A conveyor roller turns on two sealed ball bearings of 25.4 mm bore, centred 763 mm either side of the machine's middle. We need the standing member that carries them. On each side it passes through a hole or slot, 26 mm high, in a channel-shaped stand: the web lies from 790 to 796 mm off the middle, and the flanges reach out to 838 mm. An M8 screw in one flange, 806 mm off the middle, pushes the member sideways against the pull of the conveyor's belts. The belts load the roller with 680 N in all. The member must neither turn nor creep endways, and the bearings must slide on by hand. Inside the roller, 45 mm is free. Four per machine, 120 a year.

The bearings fix the diameter, so the simplest answer is one through axle of bright bar, 25.37 mm across, which slides into a 25.4 mm bore without turning or grinding.

It is far stronger than needed. Half the load, 340 N, acts 43 mm from the jack screw: 14.7 N m, or 9 MPa. Between the bearings that moment bows it by about 1 mm and its own weight by about 0.7 mm, well clear of the 45 mm opening.

C45 bar is cut to 1,636 mm, so that each end stands 12 mm past the screw and stays inside the stand's flanges. The ends have 1 mm chamfers to lead the bearings on.

Two flat-bottomed seats, 12 mm across and 4 mm deep, are drilled in a jig at 806 mm either side of the middle. The M8 screws stand in them, which stops the axle from turning and from walking endways.

CAD program (OpenSCAD, mm):

```openscad
// Roller axle. It runs through the roller and both stands; the take-up screws stand in its two seats, so it neither turns nor walks.

$fn = 96;

BAR_FIT = 0.03;  // bright shafting h9 slides through bearings and hubs
BAR_CHAMFER = 1;
STAND_Y = 790;
JACK_Y = 16;
JACK_SEAT_D = 12;
JACK_SEAT = 4;
BEARING_BORE = 25.4;
JOURNAL_D = BEARING_BORE - BAR_FIT;
ROLLER_AXLE_L = 2 * (STAND_Y + JACK_Y + 12);

// Round bar along z, centred, with both ends chamfered
module bar(d, length, c) {
    r = d / 2;
    h = length / 2;
    rotate_extrude()
        polygon([
            [0, -h], [r - c, -h], [r, -h + c],
            [r, h - c], [r - c, h], [0, h]
        ]);
}

difference() {
    bar(JOURNAL_D, ROLLER_AXLE_L, BAR_CHAMFER);
    for (s = [-1, 1])
        translate([0, BEARING_BORE / 2, s * (STAND_Y + JACK_Y)])
            rotate([90, 0, 0])
                cylinder(d = JACK_SEAT_D, h = JACK_SEAT);
}
```
